- Half of a clamp that guides two hoses along a robot's upper arm; two halves make one clamp.
- Arm: smooth aluminium tube, 86 mm outside. It can't be drilled, and its ends are closed when the clamp goes on.
- Hoses: two of 4 mm, side by side, parallel to the tube. They must slide a little as the arm bends, and stay within 60 mm of the tube's axis.
- Load: only the hoses' tug, a few newtons. The clamp mustn't creep round or along the tube.
- Both halves should be the same part, put on and taken off with one screwdriver.
- 40 halves a year.

Since the tube's ends are closed, the ring has to be split, and forty halves a year don't justify a mould. Nylon powder printing needs no tool and no supports, and PA12 is tough enough to take tapping screws directly.

The half ring is 86 inside, 116 outside and 12 wide, with edges chamfered 1 mm. Each half stops 0.3 short of the middle, so the screws close on the tube and not on each other.

To make both halves alike, each has a 4 mm clearance hole at one end and a 2.8 mm pilot hole at the other. Turned half round, one's pilot meets the other's clearance. The screw's head sits in a 7.5 mm pocket, 6 mm from the joint.

The hoses share one 8.6 mm hole: two times 4 mm with a little room to slide. It lies 51.5 from the axis, which leaves 2.2 mm of wall outside it.

The part in CadQuery (millimetres):

```python
"""Upper arm hose ring."""

import cadquery as cq

UPPER_TUBE_D = 86
RING_T = 12

UPPER_RING_D = 116
HOSE_INSET = 6.5
tube = UPPER_TUBE_D
d = UPPER_RING_D

ear = (tube + d) / 4

ring = (
    cq.Workplane("XY")
    .circle(d / 2)
    .circle(tube / 2)
    .extrude(RING_T)
    .edges("%CIRCLE")
    .chamfer(1)
)
half = ring.cut(
    cq.Workplane("XY")
    .box(2 * d, d + 0.3, RING_T, centered=(True, False, False))
    .translate((0, -d, 0))
)

# XZ faces -y, so negative depths cut towards +y
ends = cq.Workplane("XZ", origin=(0, 0, RING_T / 2))
result = (
    half
    .copyWorkplane(ends)
    .center(ear, 0)
    .circle(4 / 2)
    .cutBlind(-d)
    .copyWorkplane(ends.workplane(offset=-6))
    .center(ear, 0)
    .circle(7.5 / 2)
    .cutBlind(-d)
    .copyWorkplane(ends)
    .center(-ear, 0)
    .circle(2.8 / 2)
    .cutBlind(-12)
    .copyWorkplane(cq.Workplane("XY"))
    .center(0, d / 2 - HOSE_INSET)
    .circle(8.6 / 2)
    .cutBlind(RING_T)
)
```
